The drag of a towed underwater vehicle pulls its nose down. A fixed surface at the tail has to push the tail down in return.

Requirements, measured from the line of two M8 bolts, 75 mm either side of the midline:

- It is held on top of a flat keel plate, 210 mm wide, which ends 18 mm behind the bolts.
- Two 19 mm square hangers press on it from above, one at each bolt.
- A cross tube overhead reaches 12.7 mm behind the bolts, 26 mm above the plate.
- Moving flaps begin 112 mm either side of the midline.
- Downward force: at least 35 N at 2 m/s.
- The crew must be able to change its angle during towing trials without new parts.
- Seawater; hands touch its edges.
- 4 a year.

Changing the angle on site calls for sheet that bends again without cracking, so this is 3.04 mm 5052-H32, laser-cut with one bend and tumbled to take off the sharp edges.

A flat foot with two 9 mm holes is clamped between keel and hangers. The bend begins about 23 mm behind the bolts, past the keel's edge and clear of the cross tube, so it can be worked without fouling either. The inside radius is 4 mm.

The tab is 210 mm wide, which leaves 7 mm to the flaps on each side. It runs 120 mm aft, bent up 25 degrees to start with. With a force coefficient of about 0.8, the flow gives 2,050 Pa × 0.0252 m² × 0.8 = 41 N square to the tab, 37 N of it downward, to be confirmed in the trials. At the bend that is 41 × 60 / 323 = 8 MPa, so the flow won't shift the setting.

The part in build123d (millimetres):

```python
"""Trim tab. Clamped between keel and hangers; it is bent to suit in the towing trials."""

import math
from build123d import *

SIDES = (1, -1)  # port, starboard
CLEAR = {3: 3.4, 4: 4.5, 5: 5.5, 6: 6.6, 8: 9, 10: 11, 12: 13}
HANGER_X = 75
TRIM_T, TRIM_R, TRIM_FOOT, TRIM_L, TRIM_ANGLE = 3.04, 4, (-16, 24), 120, 25
KEEL_HALF = 105


def sin(degrees):
    return math.sin(math.radians(degrees))


def cos(degrees):
    return math.cos(math.radians(degrees))


def bent_section(points, thickness, radius, plane):
    """Sheet of one thickness along a centre line, with round bends."""
    with BuildSketch(plane) as sketch:
        with BuildLine():
            FilletPolyline(*points, radius=radius + thickness / 2)
        trace(line_width=thickness)
    return sketch.sketch


TRIM_LINE = [(TRIM_FOOT[0], TRIM_T / 2), (TRIM_FOOT[1], TRIM_T / 2), (TRIM_FOOT[1] + TRIM_L * cos(TRIM_ANGLE), TRIM_T / 2 + TRIM_L * sin(TRIM_ANGLE))]

with BuildPart() as tab:
    extrude(bent_section(TRIM_LINE, TRIM_T, TRIM_R, Plane.YZ), KEEL_HALF, both=True)
    with Locations(*[(side * HANGER_X, 0) for side in SIDES]):
        Hole(CLEAR[8] / 2)

result = tab.part
```
